Thin circuit panels sag between the two belts that carry their edges. We want loose supports that an operator lays in by hand, as many as the panel's width allows.

Heights count down from the support's top face, lengths from the conveyor's middle. Two 16 mm round bars cross the conveyor at 380 mm to front and rear, with their axes 43 mm down. They lift the supports against the panel. At the front, 595 mm from the middle, an 8 mm hexagon drive shaft crosses with its axis 8 mm down when the bars are lowered. Panels up to 1,200 mm long enter over it and must not catch. At the rear a stop begins at 575 mm.

The free width is 67 mm for the narrowest panel and 467 mm for the widest. A placing nozzle presses with 4 N anywhere; keep the sag under 0.15 mm. Three go with each machine, 450 a year.

With 67 mm free at the narrowest, a slat 52 mm wide fits once. At a pitch of 54 mm, eight fit in 467 mm. I bend a channel from 1.5 mm aluminium 5052, which takes the bends well and keeps a slat to about 0.45 kg.

The sides are 24 mm deep. Over the 760 mm between the bars, 4 N bends the slat 0.06 mm, and at the front overhang about 0.1 mm. At each bar the sides reach down 47 mm and have an open slot 16.4 mm wide. The slat drops over the bars without tools and cannot slide along the conveyor.

The channel runs from 586 mm in front to 572 mm behind, 3 mm short of the stop. At the front its top continues as a tongue 43 mm wide, over the shaft with almost 2 mm of air, and dips 5 mm at its tip. A sagging panel rides up this ramp.

The model, in CadQuery:

```python
"""Support slat."""

import math

import cadquery as cq

SKIN = 1.5
TRANSPORT_Z = 915  # line height 900 +-20
PULLEY_Y = 595
STRIP_TOP = TRANSPORT_Z - 3
CROSS_BAR_D = 16
CROSS_BAR_Y = (-380, 380)
CROSS_BAR_Z = 869
SLAT_W = 52
SLAT_H = 24
SLAT_Y = (-586, 572)

bar, nose = CROSS_BAR_Z - STRIP_TOP, -PULLEY_Y - 6
toe, fork_w = bar - 4, CROSS_BAR_D + 0.4
length = SLAT_Y[1] - SLAT_Y[0]

# Channel, open downwards
inside = (
    cq.Workplane("XY")
    .box(SLAT_W - 2 * SKIN, length, -toe - SKIN, centered=(True, False, False))
    .edges("|Y and >Z")
    .fillet(SKIN)
)
channel = (
    cq.Workplane("XY")
    .box(SLAT_W, length, -toe, centered=(True, False, False))
    .edges("|Y and >Z")
    .fillet(2 * SKIN)
    .cut(inside)
    .translate((0, SLAT_Y[0], toe))
)

# Side outline, with a lug at each cross bar
lugs = [
    corner
    for y in CROSS_BAR_Y
    for corner in ((y - 24, -SLAT_H), (y - 16, toe), (y + 16, toe), (y + 24, -SLAT_H))
]
outline = (
    cq.Workplane("YZ")
    .workplane(offset=-SLAT_W)
    .polyline([(SLAT_Y[0], 0), (SLAT_Y[0], -SLAT_H), *lugs, (SLAT_Y[1], -SLAT_H), (SLAT_Y[1], 0)])
    .close()
    .extrude(2 * SLAT_W)
    .edges("|X and <Z")
    .fillet(2)
    .edges("|X")
    .filter(lambda e: abs(e.Center().z + SLAT_H) < 0.01)
    .fillet(4)
)

# Forks that sit on the cross bars
forks = (
    cq.Workplane("YZ")
    .workplane(offset=-SLAT_W)
    .pushPoints([(y, bar + CROSS_BAR_D / 2 - fork_w) for y in CROSS_BAR_Y])
    .slot2D(2 * fork_w, fork_w, 90)
    .extrude(2 * SLAT_W)
)

# Bent lip at the nose
bend = math.atan2(5, 9)
lip_w = SLAT_W - 6 * SKIN
inner = nose + SKIN * math.tan(bend / 2)
lip = (
    cq.Workplane("YZ")
    .workplane(offset=-lip_w / 2)
    .polyline(
        [
            (SLAT_Y[0], 0),
            (nose, 0),
            (nose - 9, -5),
            (nose - 9 + SKIN * math.sin(bend), -5 - SKIN * math.cos(bend)),
            (inner, -SKIN),
            (SLAT_Y[0], -SKIN),
        ]
    )
    .close()
    .extrude(lip_w)
    .edges(cq.selectors.NearestToPointSelector((0, nose, 0)))
    .fillet(2 * SKIN)
    .edges(cq.selectors.NearestToPointSelector((0, inner, -SKIN)))
    .fillet(SKIN)
)

result = channel.intersect(outline).cut(forks).union(lip)
```
